We need the first steel pinion of a servo's gear train. It spins at about 4,000 rpm on a fixed 2 mm pin, in grease, and passes 0.077 N·m at stall.

Measured up from its lower end: a 1.0 mm thick driving wheel, made separately, is to be fixed at 0 to 1.0; its hole can have any shape. The driven wheel has 43 teeth, module 0.3, shift -0.5, at 8.25 mm centres, and lies from 1.5 to 2.9. A second, slower gear shares the pin and rests on top of this pinion. Its teeth reach out over the driven wheel and must stay at least 0.5 above it. Underneath, a brass flange 4.8 mm across takes the thrust at -0.05. Plan for 10,000 a year.

Twelve teeth of module 0.3 fit the 43-tooth wheel at 8.25 mm. The +0.5 shift avoids undercut and leaves 0.56 of steel between the tooth roots and the 2.02 bore.

Full teeth run from 1.0 to 2.9, so the driven wheel is covered and the wheel below keeps its distance. Above them nothing meshes, but the next gear must be held up. The pinion therefore ends in a plain collar, 0.5 long and 3.0 in diameter, just under the tooth roots. It gives that gear a smooth ring to turn on. Total length is 3.4.

At the bottom the teeth are turned down to 3.8 over 1.0 mm and pressed 0.02 tight into the driving wheel, whose hole has the same teeth, so torque doesn't depend on the press.

The tooth force is 0.077 / 0.0018 = 43 N with friction, at stall; at high speed it is lower, but the teeth and bore slide fast. 16MnCr5, hobbed and case-hardened, resists the wear on teeth and bore.

CAD program (CadQuery, mm):

```python
"""First pinion."""

import math
import cadquery as cq

PRESSURE_ANGLE, BACKLASH = 20, 0.015
MODULE, TEETH, SHIFT = 0.3, 12, 0.5
FACE_1 = 1
FACE_2 = 1.4
GEAR_GAP = 0.5  # between teeth that pass over each other: twice the end float
COLLAR_D = 3
SPIGOT_D, SPIGOT_L = 3.8, FACE_1
SPIGOT_LEAD_IN = 0.15
PIN_BORE = 2.02
PINION_1_L = FACE_1 + FACE_2 + 2 * GEAR_GAP


def polar(r, angle, x=0, y=0):
    return (x + r * math.cos(math.radians(angle)), y + r * math.sin(math.radians(angle)))


def tip_d(module, teeth, shift):
    return module * (teeth + 2 + 2 * shift)


def gear_outline(module, teeth, shift, backlash=BACKLASH):
    """Involute teeth, the first one on +x."""
    alpha = math.radians(PRESSURE_ANGLE)
    pitch = module * teeth / 2
    base, root, tip = pitch * math.cos(alpha), pitch + module * (shift - 1.25), tip_d(module, teeth, shift) / 2
    thickness = module * (math.pi / 2 + 2 * shift * math.tan(alpha)) - backlash

    def flank(r, side, angle):
        roll = math.acos(min(base / r, 1))
        half = thickness / (2 * pitch) + math.tan(alpha) - alpha - math.tan(roll) + roll
        return polar(r, angle + side * math.degrees(half))

    foot = max(base, root)
    middle = 0.6 * foot + 0.4 * tip
    step = 360 / teeth
    outline = cq.Workplane("XY").moveTo(*flank(root, -1, 0))
    for i in range(teeth):
        angle = i * step
        outline = (
            outline.lineTo(*flank(foot, -1, angle))
            .threePointArc(flank(middle, -1, angle), flank(tip, -1, angle))
            .threePointArc(polar(tip, angle), flank(tip, 1, angle))
            .threePointArc(flank(middle, 1, angle), flank(foot, 1, angle))
            .lineTo(*flank(root, 1, angle))
            .threePointArc(polar(root, angle + step / 2), flank(root, -1, angle + step))
        )
    return outline.close()


length = PINION_1_L
collar = GEAR_GAP

r, outside = SPIGOT_D / 2, tip_d(MODULE, TEETH, SHIFT)
cuts = [
    [(r - SPIGOT_LEAD_IN, 0), (outside, 0), (outside, SPIGOT_L), (r, SPIGOT_L), (r, SPIGOT_LEAD_IN)],
    [(COLLAR_D / 2, length - collar), (outside, length - collar), (outside, length), (COLLAR_D / 2, length)],
]
part = gear_outline(MODULE, TEETH, SHIFT).extrude(length)
for cut in cuts:
    part = part.cut(cq.Workplane("XZ").polyline(cut).close().revolve(360, (0, 0), (0, 1)))

result = part.cut(cq.Workplane("XY").circle(PIN_BORE / 2).extrude(length))
```
